Decorative bolt head for the side of a toy robot's head, one on each side, 400,000 a year.
- It plugs into a 3.8 mm hole, square to a flat side face. The hole ends in a ledge 3.3 mm deep, with 1.4 mm of free depth behind it.
- The hole sits in a rounded hump 7.2 mm across, which the knob should cover. The flat top of the head lies 2.5 mm above the hole's centre, and the hump rises 1.1 mm over it.
- It may stand out by up to 6 mm.
- Children will pick at it: no sharp outer edge, and it must not come out once pushed in.
- No glue or tools.

Nothing loads this part except fingers, so the fixing and the feel decide it. I mould it in ABS, with the stem in one piece with the cap.

The cap is 10 mm across and covers the 7.2 mm hump by 1.4 mm all round. It is 5.2 mm high with a 2.2 mm radius on its front edge, which leaves little to pick at from the front. Above the top of the head its back edge stands free, 1.4 mm past the hump, where a fingernail gets behind it. Left square, that would be the sharp outer edge that the brief rules out, so it has a 0.5 mm radius. This leaves 0.8 mm of flat rim round the hollow, and the mould parts at the front of the radius. A cross, 0.8 mm wide and 0.4 mm deep, makes it look like a screw.

The stem has two square-backed barbs that catch 0.15 mm past the ledge and do not slide out again. Their tips end 1.1 mm behind it, inside the free depth. To close without cracking, the stem needs a 7.2 mm slit, but only 4.4 mm of it is outside the cap. The cap is therefore hollow to a depth of 3 mm, and the slit runs on into that space. The hollow also keeps the walls thin enough not to sink.

The barbs make the mould harder. They overhang the stem by 0.29 mm, and their square backs would hold a plain core in the hollow just as they hold the knob in its hole. The core therefore has a separate slip behind each barb: the core with the slit's blade draws back first, then the slips move 0.4 mm outward into the space it leaves, and follow. Stem and cap stand 1.7 mm apart at the closed end of the hollow, which takes a slip 1 mm thick and its 0.4 mm of travel. Such a tool costs more and has small parts that wear, but sloped backs, which would need no slips, would let a child pull the knob out.

The part in build123d (millimetres):

```python
"""Knob."""

from math import radians, tan
from build123d import *

WALL = 1.2
DRAFT, FINE_DRAFT = 1, 0.7  # degrees; the less on hubs, ribs and core pins
EDGE = 0.5  # radius of the cap's back edge, which a fingernail can reach
LEAD = 0.3  # lead-in chamfer
GRIP = 0.02  # interference on a split end, which keeps a pin from rattling
SOCKET = 3.8
PEG = SOCKET + GRIP
SPLIT_W, SPLIT_L = 1.4, 6.6  # width of the slit that lets the stem close; the length is for acetal pins and isn't used here
STEM_SPLIT_L = 7.2  # length of the slit in this ABS stem, which goes in once: under 2 % of strain
BARB, BARB_L = 0.3, 0.95  # how far a barb stands out, and its length; its back is square here, so that the knob stays in
BOSS = 6.4
KNOB_SEAT = 3.3
CATCH_PLAY = 0.15
KNOB_D = 10
KNOB_H = 5.2


def block(x0, x1, y0, y1, z0, z1, mode=Mode.ADD):
    """A box between limits, in the part at hand."""
    with Locations(((x0 + x1) / 2, (y0 + y1) / 2, (z0 + z1) / 2)):
        Box(abs(x1 - x0), abs(y1 - y0), abs(z1 - z0), mode=mode)


def turned(*outline):
    """A solid of revolution about z, from (radius, z) corners."""
    with BuildPart() as solid:
        with BuildSketch(Plane.XZ):
            Polygon(*outline, align=None)
        revolve(axis=Axis.Z)
    return solid.part


def post(diameter, start, end, taper=DRAFT):
    """A round boss or core pin that narrows from start to end."""
    return turned((0, start), (diameter / 2, start), (diameter / 2 - abs(end - start) * tan(radians(taper)), end), (0, end))


def peg(diameter, root, tip, taper=0):
    """A pin with a lead-in at its tip: straight if it grips, drafted if it runs."""
    r, lead = diameter / 2 - (abs(tip - root) - LEAD) * tan(radians(taper)), LEAD if tip > root else -LEAD
    return turned((0, root), (diameter / 2, root), (r, tip - lead), (r - LEAD, tip), (0, tip))


def barbed(root, ledge, for_good=False, hole=SOCKET):
    """A pin's end that points down, with a barb toward +y and one toward -y below z = ledge. For good, their backs are square."""
    r, tip, back = hole / 2, ledge - BARB_L, 0 if for_good else BARB + 0.02
    with BuildPart() as end:
        add(peg(PEG, root, tip))
        with Locations((0, BARB), (0, -BARB)):
            add(turned((0, ledge), (r - BARB - 0.02, ledge), (r, ledge - back), (r, ledge - BARB - 0.08), (r - BARB - 0.15, tip), (0, tip)))
    return end.part


def slit(tip, length=SPLIT_L):
    """The room that lets such an end close; its root is round."""
    root = tip + length - SPLIT_W / 2
    with BuildPart() as room:
        block(-BOSS / 2, BOSS / 2, -SPLIT_W / 2, SPLIT_W / 2, tip, root)
        with Locations((0, 0, root)):
            Cylinder(SPLIT_W / 2, BOSS, rotation=(0, 90, 0))
    return room.part


ledge = -KNOB_SEAT - CATCH_PLAY
with BuildPart() as knob:
    add(post(KNOB_D, 0, KNOB_H))
    fillet(knob.edges().sort_by(Axis.Z)[-1], 2.2)
    fillet(knob.edges().sort_by(Axis.Z)[0], EDGE)
    with Locations(Pos(0, 0, KNOB_H), Pos(0, 0, KNOB_H) * Rot(0, 0, 90)):
        Box(KNOB_D, 0.8, 0.8, mode=Mode.SUBTRACT)
    add(post(KNOB_D - 2 * WALL - 0.2, 0, KNOB_H - 2.2), mode=Mode.SUBTRACT)
    add(post(PEG, 0, KNOB_H - 2, taper=-FINE_DRAFT))  # stem
    add(barbed(0, ledge, for_good=True))  # the mould's core has a slip behind each barb
    add(slit(ledge - BARB_L, STEM_SPLIT_L), mode=Mode.SUBTRACT)

result = knob.part
```
